On a tracked robot, each road wheel's arm is pulled by a tension spring, and this part anchors the spring's fixed end to the hull. It stands on the outside of a side wall, which is 9.5 mm thick with its backing plate and has a 5.5 mm hole for a screw from inside. The spring's eye is 6.2 mm inside, of wire up to 2.2 mm, and pulls parallel to the wall, 21 mm out from its outer face, with up to 193 N. A rising wheel can pass over the place with its inner face 29 mm from the wall. Dust and damp are normal, and springs are changed by hand. The shop needs 1,000 a year.

The spring pulls 21 mm off the wall, so this is a short cantilever that needs a broad foot and a small head. I turn it from 10 mm hexagon bar in free-cutting steel. The bar's flats give a spanner its grip, and the face on the wall needs no separate flange.

The hexagon is 13 mm long, with an M5 thread 8 mm deep in its foot for the screw from inside. Beyond it the post is 6 mm round, so the 6.2 mm eye slips over the end. A groove 4.5 mm across and 2.5 mm wide, centred at 21 mm, holds wire of up to 2.2 mm in place.

The tightest section is the 6 mm root at the hexagon: 193 N × 8 mm gives 73 MPa, which is low for this steel. The post ends at 24.25 mm, clear of the wheel at 29 mm.

The part in CadQuery (millimetres):

```python
"""Spring post."""

import math
import cadquery as cq

PITCH_OF = {3: 0.5, 4: 0.7, 5: 0.8, 6: 1, 8: 1.25, 10: 1}  # coarse, but for M10
SPRING_U = 21
HOOK_SEAT_D = 4.5
HOOK_SEAT_W = 2.5
HOOK_HEAD_D = 6
POST_FLATS = 10


def corners(flats):
    return flats / math.cos(math.radians(30))


def hook_end(start, middle):
    """The end of a pin that a spring's hook goes over."""
    a, b = middle - HOOK_SEAT_W / 2, middle + HOOK_SEAT_W / 2
    neck = (
        cq.Workplane("XY", origin=(0, 0, start))
        .circle(HOOK_HEAD_D / 2)
        .extrude(a - start)
        .faces(">Z").edges().chamfer(0.2)
    )
    seat = cq.Workplane("XY", origin=(0, 0, a)).circle(HOOK_SEAT_D / 2).extrude(b - a)
    head = (
        cq.Workplane("XY", origin=(0, 0, b))
        .circle(HOOK_HEAD_D / 2)
        .extrude(2)
        .faces("<Z or >Z").edges().chamfer(0.3)
    )
    return neck.union(seat).union(head)


POST_TAP = 8
POST_HEIGHT = 13
POST_EDGE = 0.7


def hexagon(flats, height, edge):
    """A hexagonal bar with its corners turned off at 45 degrees at both ends."""
    r = corners(flats) / 2 - edge
    cones = (
        cq.Workplane("XZ")
        .polyline([(0, 0), (r, 0), (r + height / 2, height / 2), (r, height), (0, height)])
        .close()
        .revolve(360, (0, 0), (0, 1))
    )
    return cq.Workplane("XY").polygon(6, corners(flats)).extrude(height).intersect(cones)


def tap_drill(m, depth):
    """Size and depth of the drilled hole under a blind thread."""
    return round(m - PITCH_OF[m], 1), depth + 3 * PITCH_OF[m]


def tapped(m, depth):
    """Goes up from z = 0 and ends in the drill's point."""
    d, drilled = tap_drill(m, depth)
    point = d / 2 * math.tan(math.radians(20))
    return (
        cq.Workplane("XZ")
        .polyline([
            (0, 0), (m / 2, 0), (m / 2, depth),
            (d / 2, depth), (d / 2, drilled), (0, drilled + point),
        ])
        .close()
        .revolve(360, (0, 0), (0, 1))
    )


result = (
    hexagon(POST_FLATS, POST_HEIGHT, POST_EDGE)
    .union(hook_end(POST_HEIGHT, SPRING_U))
    .cut(tapped(5, POST_TAP))
)
```
